- Job: hold the fixed ends of two parallel links that raise and lower a scrubber's brush deck. One tower stands on each side.
- It stands on a 3 mm steel floor pan. Measured from the lower pivot, the pan's top is 25 mm below and its front edge 23 mm ahead.
- The upper pivot is 90 mm straight above the lower one.
- Each pivot is a 10 mm shoulder screw with an M8 end. The shoulder bears on the tower's outer face, and a nut goes on inside.
- The links are 26 mm wide, lead forward and swing up to 15° from level.
- From 30 mm above the lower pivot, a battery tray begins 59 mm behind it.
- If the deck catches at its front edge, the upper link pulls forward and the lower pushes back, with 1.3 kN each.
- Splash water; 400 needed a year.

The two link forces make a couple of 1,300 × 90 = 117,000 N mm, which has to go into the pan. That calls for a long foot rather than a thick plate. The pan ends just ahead of the pivots, so the foot grows rearward to 73 mm, and the back edge slopes away above it, clear of the battery tray. In 4 mm plate the stress at the foot is 117,000 / (4 × 73² / 6) = 33 MPa.

The tower is a flat laser-cut plate of S235, like the pan it is welded to. Two tabs on its foot drop into slots in the pan and set its place and direction without a fixture. The 8.3 mm holes pass the screws' M8 ends but not their shoulders, which clamp against the face. They are drilled in line after welding, so that the links run parallel, and the tower is powder coated with the chassis.

The model, in CadQuery:

```python
"""Link tower. Carries the fixed ends of two links.
y runs rearward, and z up from the ground the scrubber drives on; the lower pivot lies at y = 95, z = 175, and x = 0 is the middle of the plate."""

import cadquery as cq

SHEET = 3
PAN_Z = 147
PAN_TOP = PAN_Z + SHEET
TAB_H = SHEET - 0.5
TOWER_TABS = [(85, 100), (127, 142)]
LINK_SPREAD = 90
TOWER_T = 4
PIVOT_Y, PIVOT_Z = 95, 175
SHOULDER_HOLE = 8.3


def tabs(t, spans, z):
    """The tabs of a plate t thick that stands at x = 0, between the limits in z."""
    result = cq.Workplane("XY")
    for y0, y1 in spans:
        tab = cq.Workplane("XY").box(t, y1 - y0, z[1] - z[0], centered=(True, False, False))
        result = result.add(tab.translate((0, y0, z[0])))
    return result


top, back = PIVOT_Z + LINK_SPREAD + 18, PIVOT_Y + 55
part = (
    cq.Workplane("YZ")
    .polyline([
        (PIVOT_Y - 18, PAN_TOP),
        (back, PAN_TOP),
        (back, PAN_TOP + 50),
        (PIVOT_Y + 18, top),
        (PIVOT_Y - 18, top),
    ])
    .close()
    .pushPoints([(PIVOT_Y, PIVOT_Z), (PIVOT_Y, PIVOT_Z + LINK_SPREAD)])
    .circle(SHOULDER_HOLE / 2)
    .extrude(TOWER_T / 2, both=True)
)
part = part.edges("|X").edges(">Z").fillet(14)
part = part.edges("|X").edges(">Y").edges(">Z").fillet(10)

for tab in tabs(TOWER_T, TOWER_TABS, (PAN_TOP - TAB_H, PAN_TOP)).vals():
    part = part.union(cq.Workplane(obj=tab))

result = part
```
